This plate is the foot of a hand-slewed jib crane and passes the column's bending, up to 13.9 kN m at the rated load and 16.5 kN m in the static test at 1.25 times that load, from any direction, into a concrete floor; 300 are needed a year for indoor halls with some splashing. Measured from its centre, it carries a welded tube of 241.3 mm outside and 228.6 mm inside diameter, four 9.5 mm gussets on the axes that end at 321 mm, and four on the diagonals that end at 466 mm. Twelve M16 anchors stand on the sides of a 720 mm square at 240 mm pitch, with 30 mm washers, a 32 mm cable conduit comes up in the middle, and the floor space is 900 x 900 mm.

The plate has to reach the anchors and stay stiff between gussets and bolts. I make it 800 mm square, which leaves 40 mm from each outer hole's centre to the edge and 25 mm of plate beyond the washer.

The hardest-worked strip runs from the end of an axis gusset to an anchor 126 mm away. In the static test that anchor pulls 16.5 kN m x 379 mm / 1.094 m² = 5.7 kN. It stands 40 mm from the edge, so I count on a strip only 80 mm wide: 5.7 kN x 126 mm / (80 mm x (19.05 mm)² / 6) = 148 MPa. S235 of this thickness yields at 225 MPa, so it is enough.

The outline and all holes are laser-cut in one go. The 18 mm anchor holes give 1 mm all round for studs set slightly off. The 80 mm centre hole passes the conduit with 24 mm to spare and stays well inside the tube. Two small notches in the front edge line up with the inner anchor rows for setting out. The corners are cut off by 20 mm.

The model, in build123d:

```python
"""Base plate."""

from build123d import *

BASE_W = 800
BASE_T = 19.05
BASE_CORNER = 20
CONDUIT_HOLE = 80  # passes over the foundation's cable conduit
NOTCH_W = 8  # setting-out notches in the front edge
ANCHOR_HOLE = 18  # clears an M16 bonded anchor
ANCHOR_PITCH = 240
ANCHORS_A_SIDE = 4
ANCHOR_SPAN = (ANCHORS_A_SIDE - 1) * ANCHOR_PITCH
ANCHOR_LINES = [k * ANCHOR_PITCH - ANCHOR_SPAN / 2 for k in range(ANCHORS_A_SIDE)]
ANCHORS = [(x, y) for x in ANCHOR_LINES for y in ANCHOR_LINES if ANCHOR_SPAN / 2 in (abs(x), abs(y))]

with BuildPart() as plate:
    with BuildSketch() as outline:
        Rectangle(BASE_W, BASE_W)
        chamfer(outline.vertices(), BASE_CORNER)
        with Locations(*[(x, -BASE_W / 2) for x in ANCHOR_LINES[1:-1]]):
            RegularPolygon(NOTCH_W / 2, 4, mode=Mode.SUBTRACT)
    extrude(amount=BASE_T)
    Hole(CONDUIT_HOLE / 2)
    with Locations(*ANCHORS):
        Hole(ANCHOR_HOLE / 2)

result = plate.part
```
